This housing joins a 280 kg robot's lower arm to its forearm (300 a year, coolant mist); x runs forward along the forearm's axis, y left, z up, and the elbow axis crosses at x 0, z -250. On the elbow axis a reducer case (pilot 268, flange 325, 24 M10 on 292) seats at y -86, its motor (spigot 114.3, four M12 on 200) at y -5 from the left, and the arm's 312 mm disc turns beyond y -119; peak torque is 13 kN m, and a 64 mm stop sleeve, 198 from the axis between y -71 and -109, must be caught at 2° and 203° from forward towards up, with 111 kN. The forearm reducer's carrier (pilot 224, eleven M12 on 160) seats at x 315, its 130 mm square motor (spigot 110, four M8 on 145) at x 255, z 80, with greased gears between; a 42 mm cable tube turns on the axis, and a 60 mm conduit enters from the right.

Two reducers and two motors need true faces on one stiff body with rooms on four sides. That suits a cored sand casting in ductile iron, milled on its seats and painted.

On the elbow axis, motor and reducer share one 33 mm web, so the motor's shaft enters the reducer directly. At the front, the forearm motor and reducer sit on opposite sides of one wall. A cored room in it holds the gears, and a lip seal round the cable tube keeps their grease in.

Behind that wall the barrel is an open scoop, 260 inside, so the motor comes out backward and the leads have room. The reducer's screws go in from here too.

At the mould's parting plane the stop lugs are 72 thick at the foot and 36 at the tip. They end at y -109 with the sleeve, clear of the pin behind it. An M16 thread on the collar takes an eye bolt for hoisting. Its boss is milled flat at z 157, which leaves a face just over 35 wide for the bolt's 35 mm collar; as cast, the top would be only 26 wide between its rounded edges and fall 0.5 to each side. The full thread is 30 deep from there, because 26 would stop the 27 mm shank before the collar seats.

The model, in FreeCAD:

```python
"""Elbow housing."""

import FreeCAD as App
import Part
from FreeCAD import Vector
import math


def plane(x_dir, z_dir, origin=Vector(0, 0, 0)):
    return App.Placement(origin, App.Rotation(x_dir, z_dir.cross(x_dir), z_dir, "ZXY"))


FOREARM_RISE = 250  # axis 3 to axis 4
FOREARM_SWING = (80, 75)
OVERRUN = 2
TOP = plane(Vector(1, 0, 0), Vector(0, 0, 1))
RIGHT = plane(Vector(1, 0, 0), Vector(0, -1, 0))
LEFT = plane(Vector(1, 0, 0), Vector(0, 1, 0))
FRONT = plane(Vector(0, 1, 0), Vector(1, 0, 0))
REAR = plane(Vector(0, 1, 0), Vector(-1, 0, 0))
STOCK = 3  # on the machined faces of a casting
DRAFT = 1.5
LEAD_IN = 1  # chamfer at the mouth of a seat


def polar(r, angle, centre=(0, 0)):
    return centre[0] + r * math.cos(math.radians(angle)), centre[1] + r * math.sin(math.radians(angle))


def ring_of(r, count, first=0, step=None, centre=(0, 0)):
    return [polar(r, first + k * (step or 360 / count), centre) for k in range(count)]


def corners(x, y, centre=(0, 0)):
    return [(centre[0] + i * x, centre[1] + j * y) for i, j in ((1, 1), (-1, 1), (-1, -1), (1, -1))]


def flipped(points):
    """The same places, seen from the opposite side."""
    return [(x, -y) for x, y in points]


def swung(points, angle, centre=(0, 0)):
    """The same places, turned about the origin and set on the centre."""
    return [(*polar(y, angle + 90, polar(x, angle, centre)), *radius) for x, y, *radius in points]


def radial(angle, axis=(0, 0)):
    """A side that faces away from an axis across the robot; its x points to the right."""
    x, z = polar(1, angle)
    return plane(Vector(0, -1, 0), Vector(x, 0, z), Vector(axis[0], 0, axis[1]))


def outline(points, height=0, inset=0):
    """A wire parallel to XY through corners (x, y) or (x, y, radius), drawn in by the inset."""
    if sum(a[0] * b[1] - b[0] * a[1] for a, b in zip(points, points[1:] + points[:1])) < 0:
        points = points[::-1]
    places = [Vector(p[0], p[1], height) for p in points]
    bends = []
    for k, point in enumerate(points):
        u = (places[k] - places[k - 1]).normalize()
        v = (places[(k + 1) % len(places)] - places[k]).normalize()
        inward = Vector(-u.y, u.x, 0)
        cross, dot = u.x * v.y - u.y * v.x, u.dot(v)
        corner = places[k] + (inward + Vector(-v.y, v.x, 0)) * (inset / (1 + dot))
        if len(point) == 2:
            bends.append((corner,))
            continue
        way = math.copysign(1, cross)
        radius = point[2] - way * inset
        reach = radius * abs(cross) / (1 + dot)
        start, end = corner - u * reach, corner + v * reach
        centre = start + inward * (way * radius)
        middle = centre + (corner - centre).normalize() * radius
        bends.append((start, middle, end))
    edges = []
    for k, bend in enumerate(bends):
        edges.append(Part.LineSegment(bends[k - 1][-1], bend[0]).toShape())
        if len(bend) == 3:
            edges.append(Part.Arc(*bend).toShape())
    return Part.Wire(edges)


def oblong(length, width, radius, centre=(0, 0)):
    return [(*p, radius) for p in corners(length / 2, width / 2, centre)]


def prism(points, start, end, side=TOP, draft=0):
    """An outline drawn out from start to end; with draft it narrows on the way."""
    if draft:
        inset = abs(end - start) * math.tan(math.radians(draft))
        solid = Part.makeLoft([outline(points, start), outline(points, end, inset)], True, True)
    else:
        solid = Part.Face(outline(points, start)).extrude(Vector(0, 0, end - start))
    return solid.transformed(side.toMatrix())


def turned(profile, side=TOP, at=(0, 0)):
    """A profile (radius, height) or (radius, height, corner radius), revolved about the side's z."""
    face = Part.Face(outline(profile)).rotated(Vector(0, 0, 0), Vector(1, 0, 0), 90)
    solid = face.revolve(Vector(0, 0, 0), Vector(0, 0, 1), 360)
    place = side * App.Placement(Vector(at[0], at[1], 0), App.Rotation())
    return solid.transformed(place.toMatrix())


def disc(radius, start, end, side=TOP, at=(0, 0)):
    return turned([(0, start), (radius, start), (radius, end), (0, end)], side, at)


PITCHES = {3: 0.5, 4: 0.7, 5: 0.8, 6: 1, 8: 1.25, 10: 1.5, 12: 1.75, 14: 1.5, 16: 2, 19: 1, 20: 2.5, 24: 3}
TAP_DRILL = {3: 2.5, 4: 3.3, 5: 4.2, 6: 5, 8: 6.8, 10: 8.5, 12: 10.2, 14: 12.5, 16: 14, 20: 17.5, 24: 21}
CLEARANCE = {3: 3.4, 4: 4.5, 5: 5.5, 6: 6.6, 8: 9, 10: 11, 12: 13.5, 16: 17.5}
COUNTERBORE = {5: 10, 6: 11, 8: 15, 10: 18, 12: 24, 16: 26}
DRILL_POINT = 118


def flat(side, z, length, width, at):
    return prism(corners(length / 2, width / 2, at), z, z + STOCK + 1, side)


def seat(side, d, z, top, at=(0, 0), fit=False):
    r = d / 2
    wall = [(r, top - LEAD_IN), (r + LEAD_IN + 0.2, top + 0.2)] if fit else [(r, top + 0.2)]
    return turned([(0, z), (r, z), *wall, (0, top + 0.2)], side, at)


def pocket(side, length, width, radius, z, top, at):
    return prism(oblong(length, width, radius, at), z, top + 0.2, side)


def groove(side, d, z, width, at):
    return disc(d / 2, z, z + width, side, at)


def drilled(kind, size, depth):
    """Diameter and full depth of the drill."""
    if kind == "tap":
        return TAP_DRILL[size], depth + 3 * PITCHES[size]
    if kind == "ream":
        return size - 0.15, depth
    return CLEARANCE[size] if kind == "clear" else size, depth


def hole_profile(kind, size, z, depth, sunk, through):
    d, deep = drilled(kind, size, depth)
    mouth, r = z + 0.5, d / 2 if kind == "clear" else size / 2
    profile = [(0, mouth), (r, mouth)]
    if sunk:
        wide = COUNTERBORE[size] / 2
        profile = [(0, mouth), (wide, mouth), (wide, z - sunk), (r, z - sunk)]
    if through:
        return profile + [(r, z - depth - 1), (0, z - depth - 1)]
    if r > d / 2:
        profile += [(r, z - depth)] + [(d / 2, z - depth)] * (deep > depth)
    return profile + [(d / 2, z - deep), (0, z - deep - d / 2 / math.tan(math.radians(DRILL_POINT / 2)))]


def holes(side, kind, size, points, z, depth, sunk=0, through=False):
    profile = hole_profile(kind, size, z, depth, sunk, through)
    return [turned(profile, side, p) for p in points]


MAIN_MOTOR = (114.3, 200, 12)  # pilot, circle, screw
WRIST_MOTOR = (110, 145, 8)
PILOT_HEIGHT = 4


def motor_pilot(side, motor, z, at):
    return seat(side, motor[0], z - PILOT_HEIGHT - 2, z, at, fit=True)


def motor_screws(side, motor, z, at, depth=20):
    return holes(side, "tap", motor[2], ring_of(motor[1] / 2, 4, 45, centre=at), z, depth)


REDUCER_3_BODY = 134
REDUCER_3_RING = ring_of(146, 24)
REDUCER_4_BOLTS = [ring_of(80, 9, 162, 27), ring_of(80, 2, 60, 60)]
REDUCER_4_DOWEL = polar(80, 141)
DOWEL_D, DOWEL_LENGTH = 10, 24
CASE_3_DOWEL = polar(146, 7.5)  # between two screws
CARRIER_4_RIM = 112


def dowel_hole(side, at, z):
    return holes(side, "ream", DOWEL_D, [at], z, DOWEL_LENGTH / 2 + 1)


SPUR_4 = (2, 22, 58)  # module, pinion, wheel
PLUG_THREAD = 14


def plug_ports(side, places, z, depth):
    return holes(side, "tap", PLUG_THREAD, places, z, depth, through=True)


def gauge_hole(side, at, z):
    """One on each side of a joint: a gauge with two pins enters both only at the axis's zero"""
    return holes(side, "ream", 6, [at], z, 10)


def lifting_thread(side, size, places, z, depth):
    """For eye bolts DIN 580"""
    return holes(side, "tap", size, places, z, depth)


def clamp_holes(side, places, z, depth):
    """Screws through them hold the casting on the machine's table"""
    return holes(side, "drill", 8, places, z, depth, through=True)


def moved(points, to):
    return [(x + to[0], y + to[1]) for x, y in points]


STOP_SLEEVE = (64, 38)
STOP_PIN_FREE = 40
STOP_3 = 285
ELBOW_FLAT = -205
GAUGE_3 = 205


def stop_lug(axis, angle, way, foot, tip, thick, gap):
    """A lug that the sleeve meets when its pin has come round to that angle; foot, tip: radii; thick: at the foot and at the tip."""
    return swung([(foot, way * gap), (tip, way * gap, 3), (tip, way * (gap + thick[1]), 8), (foot, way * (gap + thick[0]))], angle, axis)


STOP_3_FACE = 149
ELBOW, ELBOW_LEFT = (0, -FOREARM_RISE), (0, FOREARM_RISE)
ELBOW_SEAM, ELBOW_COLLAR, MOTOR_4_FACE, CARRIER_4_FACE, GEAR_4_FLOOR = 324, 245, 255, 315, 274
ELBOW_RADIUS, SCOOP_RADIUS, SCOOP_INSIDE = 150, 144, 130
CASE_3_SEAT, MOTOR_3_FACE, ELBOW_END = 86, 5, 70  # from the middle plane
ELBOW_BARREL = [(0, -170), (SCOOP_RADIUS, -170), (SCOOP_RADIUS, ELBOW_COLLAR - 6), (ELBOW_RADIUS, ELBOW_COLLAR, 6), (ELBOW_RADIUS, ELBOW_SEAM, 2), (0, ELBOW_SEAM)]
ELBOW_SIDE = [(340, 170), (288, 170), (85, 70, 400), (-55, 8, 150), (-132, -62, 120), (-158, -250), (340, -250)]
ELBOW_DRUM = [(0, -ELBOW_END), (159, -ELBOW_END, 10), (162, 0), (160, CASE_3_SEAT + STOCK), (0, CASE_3_SEAT + STOCK)]
ELBOW_NECK = [(-150, -235), (-125, -75), (236, -75), (236, -140), (172, -166, 45), (150, -262)]
RIB_HEIGHTS, RIB_RADIUS, RIB_SUNK = (60, 33, 5, -23), 11, 5.5
STOP_3_LUG = STOP_3_FACE - STOP_PIN_FREE  # the stop lugs end beside the sleeve, which leaves its pin room to bend
ARM_ROOM = 166  # the arm's elbow disc turns inside this radius
MOTOR_4_UP = SPUR_4[0] * (SPUR_4[1] + SPUR_4[2]) / 2
TUBE_4 = 42
TUBE_4_SEAL = 55
SOCKET_AT, SOCKET_FACE, SOCKET_BORE = (165, -66), 151, 70  # where the conduit comes in
LEAD_HOLE, LEAD_BORE = (155, -68), 44  # for the leads of motor 3
COUPLER_POSTS, COUPLER_PAD = [(115, 17), (115, -17)], -108  # they hold the couplers of the wrist's leads
LIFT_BOSS = (36, 300, 160)  # on the collar: width, place, top as cast
EYE_BOLT_SEAT, EYE_BOLT_THREAD = LIFT_BOSS[2] - STOCK, 30  # the bolt's collar is 35 across, and its shank 27 long
BOOT_GROOVE = (73, 13, 4)  # diameter, depth to its floor, width


def elbow_skin():
    ribs = []
    for z in RIB_HEIGHTS:  # cooling ribs
        for y in (way * math.sqrt((SCOOP_RADIUS - RIB_SUNK) ** 2 - z * z) for way in (-1, 1)):
            ribs.append(disc(RIB_RADIUS, -165, ELBOW_COLLAR + 6, FRONT, (y, z)))
    skin = turned(ELBOW_BARREL, FRONT).fuse(ribs).removeSplitter()
    skin = skin.common(prism(ELBOW_SIDE, -170, 170, RIGHT))

    added = [prism(ELBOW_NECK, 0, depth, RIGHT, DRAFT) for depth in (80, -64)]
    gap = STOP_SLEEVE[0] / 2 - (STOP_3_LUG - STOP_SLEEVE[1]) * math.tan(math.radians(DRAFT))  # at the parting
    for swing, way in zip(FOREARM_SWING, (-1, 1)):
        added.append(prism(stop_lug(ELBOW, STOP_3 + way * (swing + OVERRUN), way, 115, 210, (72, 36), gap), 0, STOP_3_LUG, RIGHT, DRAFT))
    skin = skin.fuse(added).removeSplitter()
    skin = skin.cut(prism(corners(20, 80, (ELBOW_FLAT - 20, -FOREARM_RISE)), 0, STOP_3_FACE, RIGHT, -1.1))

    added = [prism(oblong(LIFT_BOSS[0], 30, 5, (LIFT_BOSS[1], up * (LIFT_BOSS[2] - 15))), 0, LIFT_BOSS[0] / 2, side, DRAFT)
             for side, up in ((RIGHT, 1), (LEFT, -1))]
    added.append(turned([(0, 80), (46, 80), (43, SOCKET_FACE + STOCK, 2), (0, SOCKET_FACE + STOCK)], RIGHT, SOCKET_AT))
    skin = skin.fuse(added).removeSplitter()
    skin = skin.cut(turned([(0, CASE_3_SEAT + STOCK), (ARM_ROOM - 2, CASE_3_SEAT + STOCK), (ARM_ROOM + 1, 170), (0, 170)], RIGHT, ELBOW))

    drum = turned(ELBOW_DRUM, RIGHT, ELBOW)
    rest = prism(oblong(64, 80, 6, (286, 0)), ELBOW_RADIUS + 2, 135, LEFT, -5)  # a flat that it lies on while it is milled
    return skin.fuse([drum, rest]).removeSplitter()


def elbow_rooms():
    wall = MOTOR_4_FACE - STOCK
    scoop = turned([(0, -180), (SCOOP_INSIDE, -180), (SCOOP_INSIDE, wall, 2), (0, wall)], FRONT)
    scoop = scoop.fuse(turned([(96, wall - 5), (SCOOP_INSIDE, wall - 5), (SCOOP_INSIDE, 290, 8), (98, 290, 8)], FRONT)).removeSplitter()  # lightens the front wall
    scoop = scoop.cut(prism(corners(76, 80, (0, 90)), wall, 300, FRONT))
    scoop = scoop.fuse(prism(oblong(152, 160, 10, (0, 90)), -175, wall, FRONT)).removeSplitter()
    scoop = scoop.cut(turned([(0, -160), (ARM_ROOM - 8, -160), (ARM_ROOM - 8, 60), (ARM_ROOM + 12, 72), (ARM_ROOM + 14, 160), (0, 160)], RIGHT, ELBOW))
    scoop = scoop.cut(prism(oblong(36, 66, 10, (COUPLER_POSTS[0][0], 0)), -140, COUPLER_PAD, draft=5))
    scoop = scoop.fuse([disc(SOCKET_BORE / 2 - STOCK, 60, SOCKET_FACE + 8, RIGHT, SOCKET_AT),
                        disc(LEAD_BORE / 2, -150, -60, RIGHT, LEAD_HOLE)]).removeSplitter()
    gears = turned([(0, GEAR_4_FLOOR - STOCK + 6), (61, GEAR_4_FLOOR - STOCK + 6), (61, CARRIER_4_FACE + STOCK), (CARRIER_4_RIM - STOCK, CARRIER_4_FACE + STOCK),
                    (CARRIER_4_RIM - STOCK, ELBOW_SEAM + 5), (0, ELBOW_SEAM + 5)], FRONT)
    drum = turned([(0, -ELBOW_END - 5), (138, -ELBOW_END - 5), (136, MOTOR_3_FACE - STOCK, 6), (50, MOTOR_3_FACE - STOCK), (50, 38), (131, 38, 5), (131, CASE_3_SEAT + 8),
                   (0, CASE_3_SEAT + 8)], RIGHT, ELBOW)
    return [scoop, gears, drum]


faces = [
    seat(RIGHT, 326, CASE_3_SEAT, CASE_3_SEAT + STOCK, ELBOW),  # case flange seat
    seat(RIGHT, 2 * REDUCER_3_BODY, 47, CASE_3_SEAT, ELBOW, fit=True),  # case pilot
    seat(RIGHT, 92, SOCKET_FACE, SOCKET_FACE + STOCK, SOCKET_AT),  # socket face
    seat(RIGHT, SOCKET_BORE, SOCKET_FACE - 16, SOCKET_FACE, SOCKET_AT, fit=True),  # socket bore
    groove(RIGHT, BOOT_GROOVE[0], SOCKET_FACE - BOOT_GROOVE[1], BOOT_GROOVE[2], SOCKET_AT),  # boot's groove
    pocket(LEFT, 186, 186, 16, -MOTOR_3_FACE, STOCK - MOTOR_3_FACE, ELBOW_LEFT),  # motor face
    motor_pilot(LEFT, MAIN_MOTOR, -MOTOR_3_FACE, ELBOW_LEFT),
    seat(FRONT, 2 * CARRIER_4_RIM, CARRIER_4_FACE, ELBOW_SEAM, fit=True),  # carrier pilot
    seat(FRONT, 128, GEAR_4_FLOOR, CARRIER_4_FACE),  # gear room
    seat(FRONT, 52, MOTOR_4_FACE - 4, CARRIER_4_FACE, (0, MOTOR_4_UP)),  # pinion room
    seat(FRONT, TUBE_4 + 3, MOTOR_4_FACE - 4, GEAR_4_FLOOR),  # tube's way
    seat(FRONT, TUBE_4_SEAL, GEAR_4_FLOOR - 7.5, GEAR_4_FLOOR, fit=True),  # seal bore
    pocket(REAR, 136, 136, 10, -MOTOR_4_FACE, STOCK - MOTOR_4_FACE, (0, -MOTOR_4_UP)),  # motor face
    motor_pilot(REAR, WRIST_MOTOR, -MOTOR_4_FACE, (0, -MOTOR_4_UP)),
    flat(TOP, EYE_BOLT_SEAT, LIFT_BOSS[0] + 4, LIFT_BOSS[0] + 4, (LIFT_BOSS[1], 0)),  # eye bolt's seat
]

bores = [
    *holes(RIGHT, "tap", 10, moved(REDUCER_3_RING, ELBOW), CASE_3_SEAT, 24),  # case screws
    *dowel_hole(RIGHT, moved(flipped([CASE_3_DOWEL]), ELBOW)[0], CASE_3_SEAT),
    *motor_screws(LEFT, MAIN_MOTOR, -MOTOR_3_FACE, ELBOW_LEFT),
    *gauge_hole(LEFT, (300, 0), ELBOW_RADIUS + 2),
    *dowel_hole(FRONT, REDUCER_4_DOWEL, CARRIER_4_FACE),
    *motor_screws(REAR, WRIST_MOTOR, -MOTOR_4_FACE, (0, -MOTOR_4_UP), 10),
    # carrier bolts
    *holes(REAR, "clear", 12, flipped(REDUCER_4_BOLTS[0]), STOCK - MOTOR_4_FACE, CARRIER_4_FACE - MOTOR_4_FACE + STOCK, STOCK, True),
    # bolts under the motor
    *holes(REAR, "clear", 12, flipped(REDUCER_4_BOLTS[1]), -MOTOR_4_FACE - PILOT_HEIGHT - 2, CARRIER_4_FACE - MOTOR_4_FACE - PILOT_HEIGHT - 2, 13, True),
    *plug_ports(REAR, [(-40, 28), (40, 28)], STOCK - MOTOR_4_FACE, GEAR_4_FLOOR - MOTOR_4_FACE + STOCK),
    *lifting_thread(TOP, 16, [(LIFT_BOSS[1], 0)], EYE_BOLT_SEAT, EYE_BOLT_THREAD),
    *holes(TOP, "tap", 8, COUPLER_POSTS, COUPLER_PAD, 11),  # coupler clamps
    *gauge_hole(radial(GAUGE_3, ELBOW), (30, 0), 162),
    *plug_ports(LEFT, ring_of(112, 2, 90, centre=ELBOW_LEFT), STOCK - MOTOR_3_FACE, 37),
    *clamp_holes(FRONT, [*ring_of(122, 4, -28, 24), *ring_of(122, 4, 136, 24)], ELBOW_SEAM, 36),
]

skin = elbow_skin()
rooms = elbow_rooms()
casting = skin.cut(rooms).cut(faces).cut(bores)

result = casting.removeSplitter()
Part.show(result)
```
